This piece turns a forearm frame with a motor shaft and lifts off by hand. Zero is the hub's face on the shaft's axis, z outward, angles counted from the frame's rail.

The 18 mm shaft end reaches z 14. Two hardened 6 mm pins stand 8 out of the hub, at 19 mm radius, 131 and 221 degrees. An M8 thumb screw with a 33 mm head holds the piece on. A steel tube rail, 12 x 1.5, leaves radially at z 8; its end may come within 11 mm of the axis, and it brings 20 N m of bending.

A fixed stop plate, 4 thick, lies from z 17 to 21 and needs a boss for its eye to ride on. A hardened 6 x 16 stop pin, held here at 20.5 mm radius and -70 degrees, runs in its slot and can meet 55 N m. Build for 500 a year and rough handling.

The rail decides the size. In a 56 mm disc its socket can be 17 mm deep, and 20 N m presses it with 6 x 20,000/(12 x 17²) = 35 MPa, fit for retaining compound. A thickness of 16 leaves nearly 2 mm of metal on each side of the socket. A 4 x 24 spring pin crosses the rail as well and grips 6 mm of disc on each side. Its hole starts on a spot face cut into the rim, so the drill doesn't wander.

The two hub pins aren't opposite each other, so the disc goes on in one position only. At 55 N m each carries 1.45 kN, an average of 30 MPa on aluminium. The stop pin sits 11 deep.

Outward, a 1 mm step spaces the stop plate off the disc and a 26 mm boss carries its eye. The boss stands 0.3 mm proud of the plate, so the thumb screw clamps the disc and leaves the plate free. It is turned from 6061 and drilled.

CAD program (OpenSCAD, mm):

```openscad
// Drive disc. The origin is on the axis at mid-thickness, 8 outward from the hub's face; z points outward and x along the rail.

$fn = 128;

eps = 0.01;
EDGE = 0.5;  // lead-in chamfer on turned pieces
PIN_TIGHT = 0.03;

ARM_ANGLE = 41;
ELBOW_ANGLE = 45;
ARM_LOWEST = ARM_ANGLE - ELBOW_ANGLE;  // turns the hub's own pin angles into angles from the rail
STOP_PIN = 6;
END_D = 18;
// two pins drive the elbow frame, which fits on them in one position only
ELBOW_PIN_D = 6;
ELBOW_PIN_OUT = 8;
ELBOW_PIN_R = 19;
ELBOW_PIN_ANGLES = [135, 225];
RAIL_D = 12;
RAIL_START = 11;
DISC_D = 56;
DISC_T = 16;
RAIL_PIN_D = 4;
RAIL_PIN_L = 24;
RAIL_PIN_S = 16;
RAIL_PIN_WELL = 6;
// a spot face in the rim, on its -y side, starts the drill square
RAIL_SPOT_D = 8;
RAIL_SPOT_Y = -20;
ELBOW_STOP_R = 20.5;
ELBOW_STOP_ANGLE = -70;
ELBOW_STOP_L = 16;
STOP_ARM_T = 4;
STOP_ARM_PLAY = 0.3;
DISC_BOSS_D = 26;
DISC_BOSS_TOP = DISC_T / 2 + 1 + STOP_ARM_T + STOP_ARM_PLAY;


// A hole up along z from its mouth at the origin; sink is the diameter of a countersink.
module bore(d, depth, sink = 0) {
    translate([0, 0, -1])
        cylinder(h = depth + 1, d = d);
    if (sink > 0)
        translate([0, 0, -eps])
            cylinder(h = (sink - d) / 2 + eps, r1 = sink / 2 + eps, r2 = d / 2);
}


// The turned piece, with its exposed corners chamfered.
module turned_disc() {
    r = DISC_D / 2;
    step_r = DISC_BOSS_D / 2 + 3;
    boss_r = DISC_BOSS_D / 2;
    bore_r = (END_D + 0.03) / 2;
    face = DISC_T / 2;

    rotate_extrude()
        polygon([
            [bore_r + EDGE, -face],
            [r - EDGE, -face],
            [r, -face + EDGE],
            [r, face - EDGE],
            [r - EDGE, face],
            [step_r, face],
            [step_r, face + 1 - EDGE],
            [step_r - EDGE, face + 1],
            [boss_r, face + 1],
            [boss_r, DISC_BOSS_TOP - EDGE],
            [boss_r - EDGE, DISC_BOSS_TOP],
            [bore_r + EDGE, DISC_BOSS_TOP],
            [bore_r, DISC_BOSS_TOP - EDGE],
            [bore_r, -face + EDGE]
        ]);
}


// A rail's socket, and the spot face and hole of its cross pin.
module rail_seat() {
    translate([RAIL_PIN_S, RAIL_SPOT_Y, 0])
        rotate([90, 0, 0])
            cylinder(h = DISC_D / 2, d = RAIL_SPOT_D);

    translate([DISC_D / 2, 0, 0])
        rotate([0, -90, 0])
            bore(RAIL_D + 0.1, DISC_D / 2 - RAIL_START, sink = RAIL_D + 1);

    translate([RAIL_PIN_S, RAIL_SPOT_Y, 0])
        rotate([-90, 0, 0])
            bore(RAIL_PIN_WELL, -RAIL_SPOT_Y - RAIL_PIN_L / 2);

    translate([RAIL_PIN_S, -RAIL_PIN_L / 2, 0])
        rotate([-90, 0, 0])
            bore(RAIL_PIN_D, RAIL_PIN_L + 0.5);
}


module elbow_pin_holes() {
    for (a = ELBOW_PIN_ANGLES)
        rotate([0, 0, a + ARM_LOWEST])
            translate([ELBOW_PIN_R, 0, -DISC_T / 2])
                bore(ELBOW_PIN_D + 0.1, ELBOW_PIN_OUT + 1, sink = ELBOW_PIN_D + 1);
}


// A blind hole with a lead-in, into which the dowel pin is pressed down to the floor.
module elbow_stop_seat() {
    rotate([0, 0, ELBOW_STOP_ANGLE])
        translate([ELBOW_STOP_R, 0, DISC_T / 2])
            rotate([180, 0, 0])
                bore(STOP_PIN - PIN_TIGHT, ELBOW_STOP_L - 1 - STOP_ARM_T, sink = STOP_PIN + 0.6);
}


difference() {
    turned_disc();
    rail_seat();
    elbow_pin_holes();
    elbow_stop_seat();
}
```
